A cassette's sliding closure runs and turns on this pivot, which stays in a polycarbonate plate 3 mm thick for life. From the plate's outer face inward, its bore is 3.3 mm wide for 0.8 mm, then 2.7 mm, then 5.2 mm for the last 1.4 mm; nothing may stand proud of the inner face, where a soft pad lies. Outside, the closure's cheek is about 1.6 mm thick with a slot 3.5 mm wide, and must move freely without lifting off. A user may tug the slot's end against the pivot with 50 N. The parts are washed at up to 60 °C and used in buffer with alcohol, and 6,000 are wanted a year.

The pivot must hold a moving part loosely and a fixed part firmly, so it is a shoulder rivet. Acetal moulds easily at this size, slides on its neighbour and can be heat-staked.

The shoulder is 3.2 in diameter and 2.65 long. It sinks 0.8 into the plate and leaves 1.85 under the head, so a 1.6 cheek has about 0.25 of play however hard the rivet is staked. The 9 mm head overlaps the slot by 2.75 a side, and a dimple cores out its thick middle.

A 2.6 shank passes through the plate and ends in a staked head, 4.8 across and 1.3 high, which lies 0.1 below the inner face.

With 50 N at mid-cheek, and no help counted from the 3.3 bore, the shank sees 50 x 1.62 / 1.73 = 47 MPa. Acetal yields at about 65 at room temperature; a hard tug at 60 °C is not covered.

The model, in build123d:

```python
"""Latch pin. A shoulder rivet: the latch runs on the shoulder, which is let into the plate, and the shank is heat-staked into the plate's sink.

z = 0 is the underside of the head, 1.85 outside the plate's outer face, and z runs inward.
Drawn as staked: it is moulded with a straight 2.6 shank, about 5 long beyond the shoulder, which passes the bore and is then formed into the head.
"""

from build123d import *

PLATE_T = 3
GAP = 5.2
OUTER = GAP / 2 + PLATE_T
SHOULDER_D = 3.2
SHOULDER_DEPTH = 0.8
SHANK_D = 2.6
SINK_DEPTH = 1.4
STAKE_D, STAKE_H, STAKE_R = 4.8, 1.3, 0.7
LATCH_T = 1.6
PIN_HEAD_D, PIN_HEAD_H, DIMPLE_D, DIMPLE_DEPTH, HEAD_GAP = 9, 1.8, 3, 0.8, 0.25
PIN_SEAT = OUTER + LATCH_T + HEAD_GAP

sink = PIN_SEAT - GAP / 2 - SINK_DEPTH
with BuildPart() as pin:
    Cylinder(PIN_HEAD_D / 2, PIN_HEAD_H, align=(Align.CENTER, Align.CENTER, Align.MAX))
    fillet(pin.edges().sort_by(Axis.Z)[0], PIN_HEAD_H - 0.7)
    with Locations((0, 0, -PIN_HEAD_H)):
        Cylinder(DIMPLE_D / 2, 2 * DIMPLE_DEPTH, mode=Mode.SUBTRACT)
    for d, height in ((SHOULDER_D, PIN_SEAT - OUTER + SHOULDER_DEPTH), (SHANK_D, sink)):
        Cylinder(d / 2, height, align=(Align.CENTER, Align.CENTER, Align.MIN))
    with Locations((0, 0, sink)):
        Cylinder(STAKE_D / 2, STAKE_H, align=(Align.CENTER, Align.CENTER, Align.MIN))
    fillet(pin.edges().sort_by(Axis.Z)[-1], STAKE_R)

result = pin.part
```
